- Joins a rover's wheel rim to its axle. Datum: the outer face of the fixed plate that the axle comes through, positive outward.
- Axle: 12 mm, ending at 25.3 mm, with a flat 11 mm across, 10 mm long and centred at 7 mm.
- Bearing: the inner ring's face is at -2.2 mm, 15 mm bore, 17.9 mm outside. The hub must stop on this ring alone. The plate's hole round it is 22 mm.
- Rim: seats at 26 mm, has a 20.2 mm centre bore and six 4.5 mm holes on a 54 mm circle. M4 screws reach 7 mm past its seat.
- Load: 78 N at 39 mm; torque 1.8 N m, 3 at peak.
- The wheel must come off with hand keys.
- 20 a year, for dry floors.

Nearly everything here is round and must run true to one bore, so it is turned from aluminium bar and then drilled in a jig.

A 17.5 mm nose reaches through the plate's 22 mm hole and stops on the bearing's inner ring. Behind it the 46 mm boss keeps 1.5 mm clear of the plate.

Two M4 set screws at right angles grip the axle 7 mm out, one of them on the flat. Their holes open to 5 mm beyond a radius of 14 mm, so only 8 mm needs a thread.

The flange is 66 mm across and 8 mm thick, enough for the 7 mm that the rim's screws reach. On their 54 mm circle the holes clear the boss by 2 mm, so they can be drilled and tapped straight through. A 19.9 mm spigot, 3 mm long, centres the rim, and the screws carry the torque.

The part in CadQuery (millimetres):

```python
"""Wheel hub. z = 0 is the outer face of the drive plate; the nose stops on the outer bearing, and the axle's flat looks along x."""

import cadquery as cq

LEAD_IN, SEAT_LEAD = 0.5, 0.3
PLATE_T = 12.7
BEARING_W = 5
BEARING_AT = 5.5
AXLE_D = 12
SHOULDER_D = 17.5
HUB_CLEAR = 1.5
NOSE_AT = BEARING_AT + BEARING_W - PLATE_T
BOSS_D, FLANGE_D, FLANGE_AT, FLANGE_T, SPIGOT_D, SPIGOT_L = 46, 66, 18, 8, 19.9, 3
GRUB_AT, GRUB_RELIEF, GRUB_THREAD_R = 7, 5, 14
WHEEL_PCD = 54
WHEEL_SCREWS = 6


def half_section(*points):
    """(diameter, z) points, to revolve about Z."""
    return cq.Workplane("XZ").polyline([(d / 2, z) for d, z in points]).close()


FLANGE_END = FLANGE_AT + FLANGE_T
WHEEL_HUB_INBOARD = [(SHOULDER_D - 2 * SEAT_LEAD, NOSE_AT), (SHOULDER_D, NOSE_AT + SEAT_LEAD), (SHOULDER_D, HUB_CLEAR), (BOSS_D - 2, HUB_CLEAR),
                     (BOSS_D, HUB_CLEAR + 1), (BOSS_D, FLANGE_AT), (FLANGE_D - 1, FLANGE_AT), (FLANGE_D, FLANGE_AT + LEAD_IN)]
WHEEL_HUB_OUTBOARD = [(SPIGOT_D - 1, FLANGE_END + SPIGOT_L), (SPIGOT_D, FLANGE_END + SPIGOT_L - LEAD_IN), (SPIGOT_D, FLANGE_END), (FLANGE_D - 1, FLANGE_END), (FLANGE_D, FLANGE_END - LEAD_IN)]

hub = half_section(
    (AXLE_D, NOSE_AT + LEAD_IN), (AXLE_D + 1, NOSE_AT), *WHEEL_HUB_INBOARD, *reversed(WHEEL_HUB_OUTBOARD), (AXLE_D, FLANGE_END + SPIGOT_L)
).revolve(360, (0, 0, 0), (0, 1, 0))

wheel_screws = (
    cq.Workplane("XY", origin=(0, 0, FLANGE_AT))
    .polarArray(WHEEL_PCD / 2, 15, 360, WHEEL_SCREWS)
    .circle(2)
    .extrude(FLANGE_T)
)
hub = hub.cut(wheel_screws)

for plane in ("YZ", "ZX"):
    grub = cq.Workplane(plane, origin=(0, 0, GRUB_AT))
    hub = hub.cut(grub.circle(2).extrude(BOSS_D))
    hub = hub.cut(grub.workplane(offset=GRUB_THREAD_R).circle(GRUB_RELIEF / 2).extrude(BOSS_D))

result = hub
```
